Datum: the roller's axis and the outer face of the tray's end wall. x runs along the gear train; heights count outward from that face.
- The part holds the motor and gears that turn a floor robot's brush roller, and moves with the tray.
- Motor: 27.7 mm can, axis at x = -36.4, on the tray's side. 10 mm boss, two M2.5 holes 8 mm either side of its axis.
- Middle gear: x = -16, 31.4 mm across, on a steel pin of 2 x 16 mm.
- Output gear: x = 0, 23.5 mm across, with a nylon journal that tapers from 7.9 to 7.8 mm and passes into the tray.
- All gears lie between 2.25 and 13.75 mm. A screwed cover closes them at 14 mm.
- Tray: holes of 13.2 mm at x = 0 and 4.2 mm at x = -16; screw bosses at (-2, 23) and (-9, -21.5).
- Output 1200 rpm; 0.05 N m, jammed 0.14 N m. Dust and hair outside.
- 200,000 a year.

One moulding can be motor plate, gearbox and bearing, provided that the material is itself a bearing. Acetal is, and the nylon journal runs in it without a bush.

The case is a tray with a 2 mm floor, 14 mm high. Its walls are 2 mm thick at the floor, and their draft thins them to 1.6 mm at the rim. Its outline is drawn round the three axes, and leaves the middle gear about 0.9 mm and the output gear 0.7 mm. All axes are formed by the same mould half, so their distances need no adjusting.

At the output a boss of 13 mm reaches 6 mm into the tray. It centres the case there and makes the bearing 8 mm long. Its bore tapers with the journal, leaving about 0.2 mm. The gear's pin would have only 2 mm of floor to hold it, so a small boss behind raises the grip to 3 mm and drops into the tray's second hole.

Two flat ears take the screws to the tray, and two full-height bosses those of the cover.

CAD program (CadQuery, mm):

```python
"""Roller gear case."""

from math import acos, atan2, cos, degrees, hypot, radians, sin, tan
import cadquery as cq

WALL = 2
DRAFT, DEEP_DRAFT = 1, 0.6
BOSS_D, PILOT_D, CLEAR_D = 6, 2.3, 3.3  # for thread-forming screws ST2.9
PIN_GRIP = 0.02
ROLLER_STAGE_1, ROLLER_STAGE_2 = (0.6, 17, 51), (0.8, 12, 28)
CASE_H = 14
GEAR_PIN_D = 2
GEAR_PIN_Z = -1.05
PIN_BOSS_D = 4
MOTOR_385 = (27.7, 37.8, 10, 2.3, 13, 8)
ROLLER_PILOT_D = 13
ROLLER_EARS = [(-2, 23), (-9, -21.5)]


def centres(stage):
    return stage[0] * (stage[1] + stage[2]) / 2


def polar(radius, angle, about=(0, 0)):
    return about[0] + radius * cos(radians(angle)), about[1] + radius * sin(radians(angle))


ROLLER_AXES = [(-centres(ROLLER_STAGE_1) - centres(ROLLER_STAGE_2), 0), (-centres(ROLLER_STAGE_2), 0), (0, 0)]
ROLLER_CASE_EARS = [polar(17.2, 200, ROLLER_AXES[0]), (-13, 20.6)]


def hull(*circles, z=0, inset=0):
    """A band round circles ((x, y), radius), which are given anticlockwise."""
    circles = [(centre, radius - inset) for centre, radius in circles]
    pairs = list(zip(circles, circles[1:] + circles[:1]))
    normals = [degrees(atan2(b[1] - a[1], b[0] - a[0]) - acos((r - q) / hypot(b[0] - a[0], b[1] - a[1]))) for (a, r), (b, q) in pairs]
    edges = []
    for k, ((a, r), (b, q)) in enumerate(pairs):
        start, sweep = normals[k - 1], (normals[k] - normals[k - 1]) % 360
        first, middle, last = [cq.Vector(*polar(r, start + t * sweep, a), z) for t in (0, 0.5, 1)]
        edges.append(cq.Edge.makeThreePointArc(first, middle, last))
        edges.append(cq.Edge.makeLine(last, cq.Vector(*polar(q, normals[k], b), z)))
    return cq.Wire.assembleEdges(edges)


def roller_case_outline(z, inset):
    return hull(
        (ROLLER_AXES[0], 15),
        ((ROLLER_AXES[1][0], -0.01), 18.6),
        (ROLLER_AXES[2], 14.5),
        ((ROLLER_AXES[1][0], 0.01), 18.6),
        z=z,
        inset=inset,
    )


def tray(z0, inset0, z1, inset1):
    """The case outline, carried from one inset to another."""
    wires = [roller_case_outline(z0, inset0), roller_case_outline(z1, inset1)]
    return cq.Workplane("XY").newObject(wires).toPending().loft(ruled=True)


def discs(d, points, z0, z1, draft=0):
    """Round pads or holes, true at z0, which narrow towards z1 by the draft."""
    return cq.Workplane("XY", origin=(0, 0, z0)).pushPoints(points).circle(d / 2).extrude(z1 - z0, taper=draft)


def motor_screws(axes, motor, angle):
    return [polar(s * motor[5], angle, axes[0]) for s in (1, -1)]


# A tray that carries the motor and the gears' pins
case = tray(0, 0, CASE_H, CASE_H * tan(radians(DRAFT)))
for x, y in ROLLER_EARS:
    ear = cq.Workplane("XY").newObject([hull(((x, y), 3.4), ((x, y / 2), 4.5))]).toPending().extrude(WALL)
    case = case.union(ear)

case = (
    case.union(discs(BOSS_D + 0.4, ROLLER_CASE_EARS, 0, CASE_H, DRAFT))
    .cut(tray(WALL, WALL, CASE_H, WALL - (CASE_H - WALL) * tan(radians(DEEP_DRAFT))))
    # Deep holes for thread-forming screws taper
    .cut(discs(PILOT_D + 0.08, ROLLER_CASE_EARS, CASE_H, 0, DEEP_DRAFT))
    .cut(discs(MOTOR_385[2] + 0.1, ROLLER_AXES[:1], 0, WALL))
    .cut(discs(2.8, motor_screws(ROLLER_AXES, MOTOR_385, 90), 0, WALL))
    .union(discs(PIN_BOSS_D, ROLLER_AXES[1:-1], 0, GEAR_PIN_Z - 0.9, DRAFT))
    .cut(discs(GEAR_PIN_D - PIN_GRIP, ROLLER_AXES[1:-1], GEAR_PIN_Z, WALL))
    .cut(discs(CLEAR_D, ROLLER_EARS, 0, WALL))
    .union(discs(ROLLER_PILOT_D, [(0, 0)], 0, -6, DEEP_DRAFT))
    .cut(discs(8.16, [(0, 0)], WALL, -6, DEEP_DRAFT))
)

result = case
```
